A servo motor drives a robot's forearm through a toothed belt that runs far in front of it. We need the pulley for the motor's shaft, 400 a year.

All distances are from the motor's face. The shaft is 11 mm in diameter and 23 mm long, with a key 4 mm wide. The belt, HTD 320-5M-9, has its middle at 72.5 mm. It turns an equal pulley 90 mm away at the same speed, which has a rim on the side of the belt away from the motor.

The motor's mount reaches forward as a tube with a 32 mm bore. At its end it holds a ball bearing, 25 x 37 x 7 mm, from 58 to 65 mm. That bearing is there for the pulley to use; its inner ring is 28.8 mm across. A 6 mm hole in the tube's side, at 14 mm, lets a hexagon key in. Peak torque is 2.5 N m at up to 4600 rpm. The belt is put on from the far end, and the motor shaft shouldn't have to carry its pull.

(320 − 2 × 90) / 5 gives 28 teeth, 43.4 mm over the tips. The peak pull is 2.5 / 0.0223 = 112 N. The belt's two strands, tight enough never to go slack, load the shaft with at least that. Hung on the motor alone at 72.5 mm, they would bend the shaft with at least 8 N m. So the pulley becomes a long sleeve that rests in the bearing, only 11 mm behind the belt's middle, and the moment there drops to 11 / 72.5 of that, which is 1.2 N m at the least.

The sleeve is 74 mm long and starts 4 mm from the motor's face. It is 22 mm across inside the tube, then has a 25 mm journal for the bearing. A 28 mm shoulder touches only the inner ring, and a 48 mm rim guides the belt.

The 11 mm bore is 30 mm long. Beyond that it opens to 17 mm, which saves weight and a long close-fitting bore.

It is turned from 7075-T6 for low inertia and grooved on the mill. A keyway drives it, and an M4 set screw under the tube's key hole keeps it from creeping along the shaft.

The part in build123d (millimetres):

```python
"""A4 motor pulley. z = 0 is its rear end, 4 mm in front of the motor's face, and z points toward the belt."""

import math
from collections import namedtuple
from build123d import *

PITCH = {3: 0.5, 4: 0.7, 5: 0.8, 6: 1, 8: 1.25, 10: 1.5, 12: 1.75, 16: 2}
TAP_DRILL = {3: 2.5, 4: 3.3, 5: 4.2, 6: 5, 8: 6.8, 10: 8.5, 12: 10.2, 16: 14}
LEAD_IN = 0.5
SHAFT_PRESS = 0.01
DRILL_POINT = 140
CENTRE = ((0, 0),)
Motor = namedtuple("Motor", "side length flange pilot circle screw shaft shaft_length key sockets plug_way")
WRIST_MOTOR = Motor(88, 165, 8, 50, 100, 5, 11, 23, 4, (("M17", 20, 12), ("M17", 20, -12)), (0, 0, -1))
BEARING = {"6800": (10, 19, 5), "6802": (15, 24, 5), "6804": (20, 32, 7), "6805": (25, 37, 7), "6807": (35, 47, 7), "6902": (15, 28, 7),
           "6202": (15, 35, 11), "6300": (10, 35, 11), "6302": (15, 42, 13)}


def facing(way, x=0, y=0, z=0):
    """The plane through a point that looks along "+X" ... "-Z"."""
    normal = Vector(*[(way[1] == axis) * (1 if way[0] == "+" else -1) for axis in "XYZ"])
    return Plane((x, y, z), x_dir=(0, 1, 0) if way[1] == "X" else (1, 0, 0), z_dir=normal)


def polar(radius, angle):
    return radius * math.cos(math.radians(angle)), radius * math.sin(math.radians(angle))


def turned(profile, plane=Plane.XY, mode=Mode.ADD):
    """Revolves (diameter, height) points about the plane's normal."""
    face = Face(Wire.make_polygon([plane.from_local_coords((d / 2, 0, z)) for d, z in profile]))
    revolve(face, Axis(plane.origin, plane.z_dir), mode=mode)


def block(x0, x1, y0, y1, z0, z1, plane=Plane.XY, mode=Mode.ADD):
    add(plane * Solid.make_box(x1 - x0, y1 - y0, z1 - z0, Plane((x0, y0, z0))), mode=mode)


def hull(circles, grow=0):
    """The face inside a band round circles (x, y, radius), which are listed counter-clockwise."""
    circles = [(x, y, r + grow) for x, y, r in circles]
    pairs = list(zip(circles, circles[1:] + circles[:1]))
    leave = [math.atan2(b[1] - a[1], b[0] - a[0]) - math.acos((a[2] - b[2]) / math.dist(a[:2], b[:2])) for a, b in pairs]
    on = lambda c, t: (c[0] + c[2] * math.cos(t), c[1] + c[2] * math.sin(t))
    edges = []
    for k, (a, b) in enumerate(pairs):
        middle = leave[k - 1] + (leave[k] - leave[k - 1]) % math.tau / 2
        edges += [Edge.make_three_point_arc(on(a, leave[k - 1]), on(a, middle), on(a, leave[k])), Edge.make_line(on(a, leave[k]), on(b, leave[k]))]
    return Face(Wire(edges))


def prism(face, z0, z1, plane=Plane.XY, mode=Mode.ADD):
    extrude(plane.offset(z0) * face, z1 - z0, dir=plane.z_dir, mode=mode)


Round = namedtuple("Round", "outside inside", defaults=((),))


def stepped(start, *steps, bore=False, edge=0.3):
    """A profile from steps (diameter, height at which it ends), with a chamfer on each free corner."""
    way, points = 1 if bore else -1, []
    for k, (d, end) in enumerate(steps):
        free = [not 0 <= j < len(steps) or way * (steps[j][0] - d) > 2 * edge for j in (k - 1, k + 1)]
        points += [(d + way * 2 * edge, start), (d, start + edge)] if free[0] else [(d, start)]
        points += [(d, end - edge), (d + way * 2 * edge, end)] if free[1] else [(d, end)]
        start = end
    return points


def lathe(piece):
    turned([*piece.outside, *(piece.inside or [(0, piece.outside[0][1]), (0, piece.outside[-1][1])])[::-1]])


Seat = namedtuple("Seat", "name plane d depth fit island at", defaults=(False, 0, CENTRE))  # fit: H7, with a lead-in
Pocket = namedtuple("Pocket", "name plane circles depth")  # its outline is hull(circles)
Holes = namedtuple("Holes", "name plane at d depth kind point", defaults=("drilled", DRILL_POINT))  # kind: drilled, tapped or reamed


def drilled_depth(holes):
    return holes.depth + {"drilled": 0, "reamed": 1.5, "tapped": 2 * PITCH.get(holes.d, 0)}[holes.kind]


def drill_size(holes):
    return {"drilled": holes.d, "reamed": round(holes.d - 0.2, 1), "tapped": TAP_DRILL.get(holes.d)}[holes.kind]


def machine(cuts):
    for cut in cuts:
        if isinstance(cut, Pocket):
            prism(hull(cut.circles), -cut.depth, 0, cut.plane, Mode.SUBTRACT)
            continue
        if isinstance(cut, Seat):
            mouth = [(cut.d + 2 * LEAD_IN, 0), (cut.d, -LEAD_IN)] if cut.fit else [(cut.d, 0)]
            profile = [(cut.island, 0), *mouth, (cut.d, -cut.depth), (cut.island, -cut.depth)]
        else:
            d, depth = drill_size(cut), drilled_depth(cut)
            pilot = [(d, -cut.depth), (d, -depth)] if d < cut.d else []
            profile = [(0, 0), (cut.d, 0), (cut.d, -cut.depth), *pilot, (0, -depth - d / 2 / math.tan(math.radians(cut.point / 2)))]
        tool = Solid.revolve(Face(Wire.make_polygon([(d / 2, 0, z) for d, z in profile])), 360, Axis.Z)
        add([cut.plane.location * Pos(*p) * tool for p in cut.at], mode=Mode.SUBTRACT, clean=False)


ARM_REAR = -108
A5_SET_SCREW = -75.5
A4_SET_SCREW = -55.5
PLATE_THICK = 12
WRIST_MOTOR_FACE = ARM_REAR - PLATE_THICK
BELT_AT = {"A4": A4_SET_SCREW, "A5": A5_SET_SCREW}
SLIDE_THICK = 8
Key = namedtuple("Key", "side length sunk keyway")  # DIN 6885 A; depths in the shaft and in the hub
THIN_KEY, MOTOR_KEY = Key(2, 8, 1.2, 0.9), Key(WRIST_MOTOR.key, 10, 2, 1.8)  # this pulley is cut for the motor's key, to its depth in the hub; the thin one is only a default
BELT_PITCH, GROOVE_RADIUS, GROOVE_DEPTH, TIP_RADIUS = 5, 1.65, 2.2, 0.45
Pulley = namedtuple("Pulley", "teeth blank toothed screw_at key", defaults=(THIN_KEY,))
HUB_GAP = 4  # between a motor's face and the hub on its shaft


def pulley_d(teeth):
    return round(teeth * BELT_PITCH / math.pi - 1.14, 1)


def groove_arcs(teeth, inset=0):
    """Tip, root and tip of the groove on the x axis, each as start, middle and end; inset: for the middle of a cutter."""
    root_at, tip_at = pulley_d(teeth) / 2 - GROOVE_DEPTH + GROOVE_RADIUS, pulley_d(teeth) / 2 - TIP_RADIUS
    angle = math.degrees(math.acos((root_at ** 2 + tip_at ** 2 - (GROOVE_RADIUS + TIP_RADIUS) ** 2) / (2 * root_at * tip_at)))
    centre = Vector(polar(tip_at, angle))
    out, inward = centre.normalized(), (Vector(root_at, 0) - centre).normalized()
    tip = [centre + way.normalized() * (TIP_RADIUS + inset) for way in (out, out + inward, inward)]
    other = [Vector(p.X, -p.Y) for p in tip[::-1]]
    return [tip, [tip[-1], Vector(root_at - GROOVE_RADIUS + inset, 0), other[0]], other]


def motor_pulley(axis):
    end, (journal, _, width) = BELT_AT[axis] + 5.5 - WRIST_MOTOR_FACE + SLIDE_THICK - HUB_GAP, BEARING["6805"]
    outside = stepped(0, (journal - 3, end - 13 - width), (journal + SHAFT_PRESS, end - 13), (28, end - 12), (48, end - 11), (pulley_d(28), end))
    return Pulley(28, Round(outside, stepped(0, (WRIST_MOTOR.shaft, max(20, end - 44)), (17, end), bore=True)), (end - 11, end), 10, MOTOR_KEY)


A4_MOTOR_PULLEY = motor_pulley("A4")


def set_screw_cuts(blank, z):
    radius = next(d for d, height in blank.outside if height > z) / 2
    return [Holes("set screw", facing("+X", radius, 0, z), CENTRE, 4, radius - 2, "tapped")]


def first_bore(blank):
    return blank.inside[1][0]


def keyway(key, bore, end):
    block(-bore / 2 - key.keyway, 0, -key.side / 2, key.side / 2, 0, end, mode=Mode.SUBTRACT)


pulley = A4_MOTOR_PULLEY

arcs = groove_arcs(pulley.teeth)
first, end = arcs[0][0], arcs[-1][-1]
groove = Face(Wire([*[Edge.make_three_point_arc(*arc) for arc in arcs], *Wire.make_polygon([end, end * 1.1, first * 1.1, first], close=False).edges()]))
with BuildPart() as part:
    lathe(pulley.blank)
    with BuildSketch(Plane.XY.offset(pulley.toothed[0])):
        with PolarLocations(0, pulley.teeth):
            add(groove)
    extrude(amount=pulley.toothed[1] - pulley.toothed[0], dir=(0, 0, 1), mode=Mode.SUBTRACT)
    if pulley.screw_at:
        machine(set_screw_cuts(pulley.blank, pulley.screw_at))
        keyway(pulley.key, first_bore(pulley.blank), pulley.blank.outside[-1][1])

result = part.part
```
